A soft ballast bag lies above the battery in a submarine's dry tube. It needs a guard that keeps it off rods, nuts and boards as it swells, and that lets the owner see it.

Datum: the tube's axis, and the aft face of the forward bulkhead. The next bulkhead that reaches up past the bag is 154 mm aft and can close that end. The tube is 123 mm inside. Two low bulkheads, at 90 to 92 and 122 to 124 mm aft, end 8.75 mm above the axis. Full, the bag is 88 wide, 36 high and 122 long, centred 29.5 mm up, from 4 to 126 mm aft, and weighs about 0.34 kg. Its 6 mm hose comes up from below at 148 mm aft, 18.6 mm to starboard. The forward bulkhead has an open 8 mm hole on the centreline, 34.65 mm up. We build 2,000 boats a year.

The guard is a deep half-round cup, open aft, where the bulkhead closes it. Polycarbonate keeps the bag in view and survives a shifting load. Injection moulding gives the cup, its slot and its rounded edges in one shot.

It is 153.8 mm long, 0.2 less than the gap, with a 60.3 mm radius inside the tube's 61.5 and a 1.6 mm wall. The long core needs draft: 0.55° takes 1.5 mm off each side by the closed end. The floor starts 8.5 mm above the axis and has risen to about 8.8 over the aft low bulkhead, so the cup rests there. It cannot stand on the low bulkheads alone: the full bag's centre, 65 mm aft, is 25 mm ahead of the nearer one. The cup noses down a little, until its ends bear on the tall bulkheads before and behind it.

A slot 12 mm wide and 15 mm long at the open end passes the hose. The closed end's edge is rounded, 1 mm inside and 2.6 mm outside, to ease the plastic's flow and the stress in that corner; it is hollow toward the bag and could not cut it anyway. The edges that could are those of the slot and the open rim, which are left square, 13 mm or more behind the full bag. The sprue stands in the middle of the closed end, and its stub has room in the bulkhead's hole.

The part in FreeCAD (millimetres):

```python
"""Bag case. The origin is on the tube's axis at the open aft end; z points forward, y up and x to port."""

import math

import FreeCAD as App
import Part
from FreeCAD import Vector

SEAM = 0.2
BULKHEAD_R, BULKHEAD_T = 60.3, 2
BULKHEAD_YS = (226, 264, 356, 388, 420, 452)  # front faces, measured aft from the boat's nose; the case lies between the second and the fifth
CASE_R, CASE_FLOOR, CASE_WALL, CASE_EDGE = BULKHEAD_R, 9, 1.6, 2.6
CASE_L = BULKHEAD_YS[4] - BULKHEAD_YS[1] - BULKHEAD_T - SEAM
TRACK_R = 22.1
PUMP_HOSE = (7, 4)
HOSE_R = TRACK_R - PUMP_HOSE[0] / 2


def case_section(inset, z):
    """The case's outline at height z: a circle cut off flat at the floor, with rounded corners."""
    radius = CASE_R - inset
    floor = CASE_FLOOR - 0.5 + inset
    corner = 5 - inset
    cy = floor + corner
    cx = math.sqrt((radius - corner) ** 2 - cy ** 2)
    end = math.atan2(cy, cx)
    mid = (end - math.pi / 2) / 2
    tx, ty = radius * math.cos(end), radius * math.sin(end)
    mx, my = cx + corner * math.cos(mid), cy + corner * math.sin(mid)
    return Part.Wire([
        Part.LineSegment(Vector(-cx, floor, z), Vector(cx, floor, z)).toShape(),
        Part.Arc(Vector(cx, floor, z), Vector(mx, my, z), Vector(tx, ty, z)).toShape(),
        Part.Arc(Vector(tx, ty, z), Vector(0, radius, z), Vector(-tx, ty, z)).toShape(),
        Part.Arc(Vector(-tx, ty, z), Vector(-mx, my, z), Vector(-cx, floor, z)).toShape(),
    ])


def case_form(inset):
    """The bag's case as a solid along z, from its open aft end to its closed front."""
    length = CASE_L - inset
    draft = length * math.tan(math.radians(0.55))
    form = Part.makeLoft([case_section(inset, 0), case_section(inset + draft, length)], True, True)
    front = [e for e in form.Edges if e.CenterOfMass.z > length - 0.01]
    return form.makeFillet(CASE_EDGE - inset, front)


def case_slot():
    corners = [(-HOSE_R - 6, -1), (-HOSE_R + 6, -1), (-HOSE_R + 5, 15), (-HOSE_R - 5, 15)]
    points = [Vector(x, -14, z) for x, z in corners]
    slot = Part.Face(Part.makePolygon(points + points[:1])).extrude(Vector(0, 28, 0))
    return slot.makeFillet(4, [e for e in slot.Edges if e.Length > 27 and e.CenterOfMass.z > 14])


case = case_form(0).cut(case_form(CASE_WALL)).cut(case_slot())

result = case
Part.show(result)
```
